A breaker's linkage is held closed by a small latch, which a weak release must be able to free. Sizes are from the latch's own pin when ON: x forward, y up, z from the pole's middle.

- It turns on a 2 mm steel pin, between faces at z −2.0 and 0.86.
- A 1.5 mm wire link hooks in at (−0.6, 3.6), from +z to z −1.9. It pushes with 16 N along a line that passes 2 mm from the pin.
- A catch on the trip lever holds the latch at (−2.3, 7.7), which is 8 mm from the pin. The catch's end is an arc of radius 7.7 about (−9.7, 5.4). Overlap: 0.9 mm.
- The catch may carry no more than 5 N.
- Once free, the latch swings about 53° anticlockwise. For resetting it is drawn back 8°.
- The load stays on for years, in a warm case.
- 400,000 pieces a year are needed.

The latch is a lever that makes a large force small. The link's 16 N acts 2 mm from the pin and the catch holds at about 8 mm, so the catch carries about 16 × 2 / 8 = 4 N.

I mould it in PPS-GF40. The nose rests on its edge for years in a warm case, and a softer plastic would creep there and lose part of the 0.9 mm overlap.

The body is 2.66 mm thick, which leaves 0.2 mm of play between its neighbours. It is 4.1 mm wide, so 1.2 mm of material remains on each side of the link's hole. The holes are 2.2 and 1.7 mm, 0.2 more than pin and wire, because a freed latch must turn without sticking. Both lie along the mould's pull.

The nose is slightly undercut below its tip, so only the edge bears on the catch. The point of contact, and with it the release force, then stays the same from piece to piece.

The part in FreeCAD (millimetres):

```python
"""Latch. Its nose is undercut, so that only the edge bears on the catch."""

import math

import FreeCAD as App
import Part
from FreeCAD import Vector


def polar(r, angle, centre=(0, 0)):
    return centre[0] + r * math.cos(math.radians(angle)), centre[1] + r * math.sin(math.radians(angle))


def heading(a, b):
    return math.degrees(math.atan2(b[1] - a[1], b[0] - a[0]))


def less(a, b):
    return a[0] - b[0], a[1] - b[1]


RUN = 0.1
PIVOT = (42.5, 34)
LATCH_PIN = (52.2, 28.6)
LINK_END = (51.6, 32.2)
PIN_D = 2
LINK_D = 1.5
LINK_Z = 3
LINK_LEG = 4.9
NOSE_L = 8
BITE = 0.9
LATCH_R = 2.05
CATCH_R = math.sqrt(math.dist(PIVOT, LATCH_PIN) ** 2 - NOSE_L**2)
CATCH_WAY = heading(PIVOT, LATCH_PIN) + math.degrees(math.atan2(NOSE_L, CATCH_R))
ARM_T = 1.52
BOTTOM = LINK_Z - LINK_LEG
HEIGHT = ARM_T / 2 - BOTTOM


def at(p):
    return Vector(p[0], p[1], BOTTOM)


def line(a, b):
    return Part.LineSegment(at(a), at(b)).toShape()


def arc(a, b, c):
    return Part.Arc(at(a), at(b), at(c)).toShape()


def prism(edges, angle):
    """The outline raised to the full height and turned about the pin."""
    solid = Part.Face(Part.Wire(edges)).extrude(Vector(0, 0, HEIGHT))
    solid.rotate(Vector(0, 0, 0), Vector(0, 0, 1), angle)
    return solid


def bar(a, b, r):
    """A bar from a, at the pin, to b, with round ends about both."""
    length = math.dist(a, b)
    return prism([
        line((0, -r), (length, -r)),
        arc((length, -r), (length + r, 0), (length, r)),
        line((length, r), (0, r)),
        arc((0, r), (-r, 0), (0, -r)),
    ], heading(a, b))


link = less(LINK_END, LATCH_PIN)

# The nose, with its back rounded where it turns towards the tip
back_r = 2
corner, tip = (2, 6), (1, NOSE_L + 0.1)
turn = heading(corner, tip) - 90
centre = (corner[0] - back_r, corner[1] - back_r * math.tan(math.radians(turn / 2)))
start, middle, end = [polar(back_r, a, centre) for a in (0, turn / 2, turn)]
nose = prism([
    line((0.2, 1), (2, 1)),
    line((2, 1), start),
    arc(start, middle, end),
    line(end, tip),
    line(tip, (0, NOSE_L + BITE / 2)),
    line((0, NOSE_L + BITE / 2), (0.2, NOSE_L - 1)),
    line((0.2, NOSE_L - 1), (0.2, 1)),
], CATCH_WAY)

latch = bar((0, 0), link, LATCH_R).fuse(nose).removeSplitter()
latch = latch.cut(Part.makeCylinder(PIN_D / 2 + RUN, HEIGHT, at((0, 0))))
latch = latch.cut(Part.makeCylinder(LINK_D / 2 + RUN, HEIGHT, at(link)))

result = latch
Part.show(result)
```
